Design the crank that turns and strokes a pump's plunger. Datum: the motor's axis, z outwards from the front wall.

The motor's shaft is 14 mm with a 5 mm key, reaches z 27.5 and gives 3.2 N m at most, at 300 rpm. The crank runs in two bearings: 25 bore from z −4 to 3, and 30 bore from 14.5 to 21.5. A key can reach a set screw from the side at z 11.

The plunger's 20 mm end moves inside the crank, tilted up to 20 degrees. A pin from its side enters a spherical bearing, race 19 across and 6 wide, whose centre must run at radius 23, z 47.5. The plunger pushes with 152 N.

The bearing housing leaves 56 mm across from z 26 to 32. Beyond that, keep within radius 36 and below z 70. Wiped wet. 400 a year.

The plunger's end needs room at the centre and its pin needs a bearing at radius 23. A cup gives both: a 36 mm bore for the plunger and a 9 mm wall for the race. Its outside is round but for the race's hole, with no arm to catch a finger or a cloth.

It is turned from 6061, with both journals on the same piece. The hub is bored 14.05 and broached for the key. At 3.2 N m the key carries 3200 / 7 = 457 N, about 15 MPa on the aluminium. An M4 set screw opposite the key takes up the play.

The race's seat is milled and bored from outside, 7 mm deep, and ends at a shoulder with a 17 mm hole. That shoulder puts the race's centre at radius 23, so the stroke needs no adjustment here. The seat is a press fit.

The cup is 54 mm across, 1 mm clear of the housing, and ends at z 61, 4 mm beyond the race.

The model, in CadQuery:

```python
"""Crank cup. The shoulder under the spherical bearing sets the crank's radius; the race is pressed into its bored seat with retaining compound. The bore centres the motor: its set screw is tightened before the motor's screws."""

import cadquery as cq

LEAD_IN = 0.5
SEAT = 0.012
SLIP = 0.05
NEMA34 = (86, 80, 69.6, 6.5, 73, 2, 14, 37, 9, 20, 6)
PIVOT_Z = 47.5
BEARING_ID = 30
BEARING_W = 7
BEARING_Z = 14.5
REAR_BEARING_ID = 25
REAR_BEARING_Z = -4
CRANK_R, HUB_Z, HUB_WAIST, SHOULDER_D, CUP_D, CUP_BASE, CUP_BORE, CUP_FLOOR, CUP_RIM = 23, -4.5, 28, 33, 54, 26.5, 36, 30.5, 61
KEY_W = 5
KEY_FLOOR = 4
CRANK_SCREW_Z = 11
RACE_D = 19
RACE_W = 6
RACE_SHOULDER = 17
RACE_SEAT = RACE_D - 0.028  # bored H7 from this size, which is N7 on the race


def section(*points):
    """Half section of a turned piece: (diameter, z)."""
    return cq.Workplane("XZ").polyline([(d / 2, z) for d, z in points]).close()


BEARING_TOP, REAR_BEARING_TOP = BEARING_Z + BEARING_W, REAR_BEARING_Z + BEARING_W
KEY_TOP = KEY_FLOOR + KEY_W
KEYWAY_TOP, CRANK_BORE = KEY_TOP + 0.3, NEMA34[6] + SLIP

front, rear = BEARING_ID + SEAT, REAR_BEARING_ID + SEAT
cup = (
    section((CRANK_BORE, HUB_Z), (rear, HUB_Z), (rear, REAR_BEARING_TOP), (HUB_WAIST, REAR_BEARING_TOP), (HUB_WAIST, BEARING_Z - 1),
            (front, BEARING_Z), (front, BEARING_TOP), (SHOULDER_D, BEARING_TOP), (SHOULDER_D, CUP_BASE), (CUP_D, CUP_BASE),
            (CUP_D, CUP_RIM), (CUP_BORE, CUP_RIM), (CUP_BORE, CUP_FLOOR), (CRANK_BORE, CUP_FLOOR))
    .revolve(360, (0, 0), (0, 1))
    .edges(cq.selectors.RadiusNthSelector(-1)).chamfer(LEAD_IN)
    .faces("<Z").edges().chamfer(LEAD_IN)
    .faces(">Z").edges(cq.selectors.RadiusNthSelector(0)).chamfer(LEAD_IN)
)

# DIN 6885 keyway
keyway = cq.Workplane("XY", origin=(0, 0, HUB_Z)).box(KEYWAY_TOP, KEY_W, CUP_FLOOR - HUB_Z, centered=(False, True, False))
cup = cup.cut(keyway)

# seat of the spherical bearing
cup = (
    cup.copyWorkplane(cq.Workplane("YZ", origin=(CUP_D / 2, 0, PIVOT_Z)))
    .hole(RACE_SHOULDER, CUP_D / 2)
    .copyWorkplane(cq.Workplane("YZ", origin=(CUP_D / 2, 0, PIVOT_Z)))
    .cskHole(RACE_SEAT, RACE_SEAT + 2 * LEAD_IN, 90, CUP_D / 2 - CRANK_R + RACE_W / 2)
)

# threaded hole of the set screw
cup = cup.copyWorkplane(cq.Workplane("ZY", origin=(-HUB_WAIST / 2, 0, CRANK_SCREW_Z))).hole(4, HUB_WAIST / 2)

result = cup
```
